Design the part that carries a vacuum valve's air cylinder, with the cylinder's flat base 52 mm above the bonnet's deck. From the stem axis, the deck reaches 27.5 mm to front and back, 32.5 mm left and 57.5 mm right; four M6 studs stand 11.2 mm out of it, 17 mm left and 12.5 mm right, 21 mm to front and back, while a bellows tube 29.9 mm across rises 42 mm on the axis, a 14 mm bush runs on from it into the base, and the base has four M4 threads on a 23 mm circle, at 45° to the deck's sides. The cylinder pulls up with 860 N at its 7 bar limit, the bellows must breathe into this space and be reachable with helium, the valve body is baked at 200 °C while a fan keeps the cylinder below 80 °C, and we build 400 a year.

This is a hollow spacer that works in tension. I turn the tube and bore from 6061-T6, mill the foot and anodise it black.

The height adds up from the deck: 42 mm of bellows tube, 2 mm of air, 4 mm of screw head and a 4 mm roof. The M4 screws go up through the roof from inside, before the neck is mounted.

The 31 mm bore leaves 0.55 mm around the bellows tube. Outside, 36 mm leaves about 0.7 mm to the corners of the nuts on the nearer studs. That wall carries 860 / 263 mm² = 3.3 MPa.

A 5.5 mm foot leaves enough stud for a full 5.2 mm nut. A groove 3 x 1 mm under the foot lets the bellows breathe and admits helium.

The weak point is heat: the tube conducts 263 × 0.167 / 42.5, about 1 W/K, so a bake depends on the fan.

CAD program (CadQuery, mm):

```python
"""Neck."""

import cadquery as cq

CLEAR = {3: 3.4, 4: 4.5, 6: 6.6}
PLATE_T = 11
BONNET_Z = 124
DECK_Z = BONNET_Z + PLATE_T
BOLT_PITCH = 29.5
BOLT_Y = 21
NECK_BOLTS = [(x, y) for x in (-BOLT_PITCH, 0) for y in (-BOLT_Y, BOLT_Y)]
AXIS_X = -12.5

NECK_D, FOOT_X, FOOT_W, FOOT_D, FOOT_T, FOOT_R = 36, -BOLT_PITCH / 2, 42, 53, 5.5, 6
NECK_BORE, NECK_ROOF, NECK_HOLE, NECK_CIRCLE, BREATHER_W, BREATHER_DEPTH = 31, 4, 15, 23, 3, 1
BASE_Z = 187

NECK_H = BASE_Z - DECK_Z
FOOT_HOLES = [(x - AXIS_X, y) for x, y in NECK_BOLTS]

foot = (
    cq.Workplane("XY")
    .center(FOOT_X - AXIS_X, 0)
    .rect(FOOT_W, FOOT_D)
    .extrude(FOOT_T)
    .edges("|Z")
    .fillet(FOOT_R)
)
tube = cq.Workplane("XY").circle(NECK_D / 2).extrude(NECK_H)
bore = cq.Workplane("XY").circle(NECK_BORE / 2).extrude(NECK_H - NECK_ROOF)
breather = cq.Workplane("XY").box(BREATHER_W, FOOT_D, BREATHER_DEPTH, centered=(True, False, False))

neck = (
    foot.union(tube)
    .cut(bore)
    .faces(">Z")
    .workplane(origin=(0, 0, NECK_H))
    .hole(NECK_HOLE)
    .pushPoints(FOOT_HOLES)
    .hole(CLEAR[6])
    .polarArray(NECK_CIRCLE / 2, 45, 360, 4)
    .hole(CLEAR[4])
    .cut(breather)  # breather and helium port
)

result = neck
```
